The gun of a toy tank is a wooden rod, 5 mm across, that a child pushes into the turret from the front. This part closes the turret's front and holds the rod. Heights are above the deck, in mm.

- Two turret sides, 44 apart inside and 2.5 thick, each with a slot 8.2 x 2.6 centred at 15.7. The slots lean back 6 degrees at the top.
- The rod points up 6 degrees. Its axis passes 0.6 above the slots' centre, measured along the slot. Its rear end is supported separately, 50 behind.
- A roof closes above, underside at 32.
- The rod takes 5 N sideways at its tip, 97 in front, and must not fall out when the tank is carried.
- The rod's diameter varies a little, and it goes in by hand.
- Screwdriver assembly without glue; 20,000 a year.

The slots lean by the same 6 degrees as the gun, so a hole cut square through the sheet lines up with the rod. That allows a plain laser-cut plate of 2.5 mm plywood.

A round hole tight enough to hold every rod would jam on a thick one. I cut the hole to 5.4 mm and leave three nibs, 0.9 mm wide, that reach in to 4.8 mm. The rod crushes the nibs. 5 mm dowel commonly runs 0.1 mm under, and at 4.9 mm it would slide through nibs that reach in only to 4.92 mm, and could fall out; at 4.8 mm they give that rod a bite of 0.05 mm a side. The price is a harder push: a 5 mm rod bites 0.1 mm a side instead of 0.04, and will need more than the 30 N or so that I expect for the smaller bite. The push is to be tried on samples, and they must include thick rods. The support 50 mm behind takes the tilt when the tip is knocked.

The plate is 44 x 31.3 mm. It ends about 0.25 mm above the deck and 0.4 mm under the roof, so it holds neither of them off its seat. Each 8 mm tab has a 1.6 mm slit for a 2.3 x 6 tapping screw.

The model, in CadQuery:

```python
"""Turret front, drawn flat: x points up along the slots, from the middle of the tabs, which sits 15.7 above the deck."""

import cadquery as cq

PLY = 2.5  # set to each batch's measured sheet; the tabs follow, and the slots in the turret sides must be changed to match
TAB_H = PLY - 0.2  # ends under the face, so the screw's head draws the joint tight
SHORT_TAB = 8
TAB_LEAD_IN = 0.5
SCREW_L = 6
SLIT_W, SLIT_L = 1.6, SCREW_L + 0.6
TURRET_HALF = 22
FRONT_BELOW, FRONT_ABOVE, BARREL_ABOVE = 15.4, 15.9, 0.6
BARREL_HOLE, BARREL_GRIP, NIBS, NIB_W = 5.4, 4.8, 3, 0.9  # the dowel crushes the nibs in its hole; they still grip one of 4.9


def tab_pair(length, reach):
    """A strip along y whose two ends are tabs with a lead-in."""
    return cq.Workplane("XY").rect(length, 2 * reach).extrude(PLY).edges("|Z").chamfer(TAB_LEAD_IN)


def cross_plate(back, ahead, half, tab, tabs_at=(0,), slit=True):
    """A plate that stands between two sides, with its tabs."""
    tabs = tab_pair(tab, half + TAB_H)
    plate = cq.Workplane("XY").center((back + ahead) / 2, 0).rect(ahead - back, 2 * half).extrude(PLY)
    for x in tabs_at:
        plate = plate.union(tabs.translate((x, 0, 0)))
    if slit:
        slit_y = half + PLY - SLIT_L / 2
        slits = (
            cq.Workplane("XY")
            .pushPoints([(x, y) for x in tabs_at for y in (-slit_y, slit_y)])
            .rect(SLIT_W, SLIT_L)
            .extrude(PLY)
        )
        plate = plate.cut(slits)
    return plate


nibs = cq.Workplane("XY").polarArray(BARREL_HOLE / 2, 0, 360, NIBS).rect(NIB_W, NIB_W).extrude(PLY)
hole = (
    cq.Workplane("XY")
    .circle(BARREL_HOLE / 2)
    .extrude(PLY)
    .cut(nibs)
    .union(cq.Workplane("XY").circle(BARREL_GRIP / 2).extrude(PLY))
)
plate = cross_plate(-FRONT_BELOW, FRONT_ABOVE, TURRET_HALF, SHORT_TAB).cut(hole.translate((BARREL_ABOVE, 0, 0)))

result = plate
```
